Our bought gripper doesn't fit the robot's tool flange, so we need a piece between them, 400 a year.

Take the flange face as zero. The flange is ISO 9409-1-50-4-M6: a 31.5 H7 recess 6 mm deep, four M6 threads 9.5 mm deep on 50 mm from 45°, and a 6 H7 dowel hole 7 mm deep on the same circle at 0°. The gripper is 75 mm across. It has a 30 mm pilot 2.5 mm high, and four M4x16 on 64 mm come through its 6 mm foot at 0°, 90°, 180° and 270°. Its underside covers everything within its diameter.

The gripper carries parts of up to 4 kg, 200 mm beyond its own mounting face, and the arm turns it any way up. It must go back in the same place after service. Keep the piece short, because each millimetre adds to the load's lever on the wrist. Coolant mist gets at it.

Both mating faces are round and must share one axis, so this is a disc turned from 6061-T6, 75 mm across like the gripper, and anodised black against the coolant.

A spigot 4 mm high enters the flange's recess, and a 30 mm recess 3 mm deep takes the gripper's pilot. A dowel pressed into a 5.98 mm hole fixes the angle on the flange. The gripper has no dowel of its own: its screw holes let it turn by almost half a degree either way, so its angle must be checked after service.

The M6 heads end up under the gripper and have to be sunk. That sets the thickness: 8.2 mm under the head, 6 mm for the head and 0.8 mm to spare make 15 mm. An M6x16 then has 7.8 mm in the flange. The M4 threads go right through and take 10 mm of screw.

The part's weight gives 4 x 9.81 x 0.2 = 7.8 N m at the gripper's face, or 4 x 7.8 / (4 x 0.064) = 122 N on the most loaded M4, which is little for that screw.

CAD program (CadQuery, mm):

```python
"""Gripper adapter."""

import cadquery as cq

LEAD_IN = 0.5  # chamfer on pilots, bores and shaft ends
PILOT_PLAY = 0.03  # off the diameter of each spigot
DOWEL_GRIP = 0.02
CLEAR = {2: 2.4, 3: 3.4, 4: 4.5, 5: 5.5, 6: 6.6, 8: 9}
HEAD = {2: 3.8, 3: 5.5, 4: 7, 5: 8.5, 6: 10, 8: 13}  # ISO 4762
ISO_CIRCLE = 50
ISO_SCREW = 6
ISO_DOWEL = 6
ISO_RECESS = 31.5
GRIPPER_D = 75
GRIPPER_CIRCLE = 64
GRIPPER_PILOT = (30, 3)
ADAPTER_T, ADAPTER_SPIGOT, ADAPTER_SEAT = 15, 4, 8.2

pilot, depth = GRIPPER_PILOT

spigot = (
    cq.Workplane("XY")
    .circle((ISO_RECESS - PILOT_PLAY) / 2)
    .extrude(-ADAPTER_SPIGOT)
    .faces("<Z").edges().chamfer(LEAD_IN)
)

adapter = (
    cq.Workplane("XY")
    .circle(GRIPPER_D / 2)
    .extrude(ADAPTER_T)
    .faces("<Z").edges().chamfer(1)
    .faces(">Z").workplane(origin=(0, 0, 0))
    .hole(pilot, depth)
    .faces(">Z").edges().chamfer(LEAD_IN)
    .union(spigot)
)

adapter = (
    adapter.faces(">Z").workplane(origin=(0, 0, 0))
    .polarArray(ISO_CIRCLE / 2, 45, 360, 4)
    .cboreHole(CLEAR[ISO_SCREW], HEAD[ISO_SCREW] + 1, ADAPTER_T - ADAPTER_SEAT)
    .pushPoints([(ISO_CIRCLE / 2, 0)])
    .hole(ISO_DOWEL - DOWEL_GRIP)
    .polarArray(GRIPPER_CIRCLE / 2, 0, 360, 4)
    .hole(4)
)

result = adapter
```
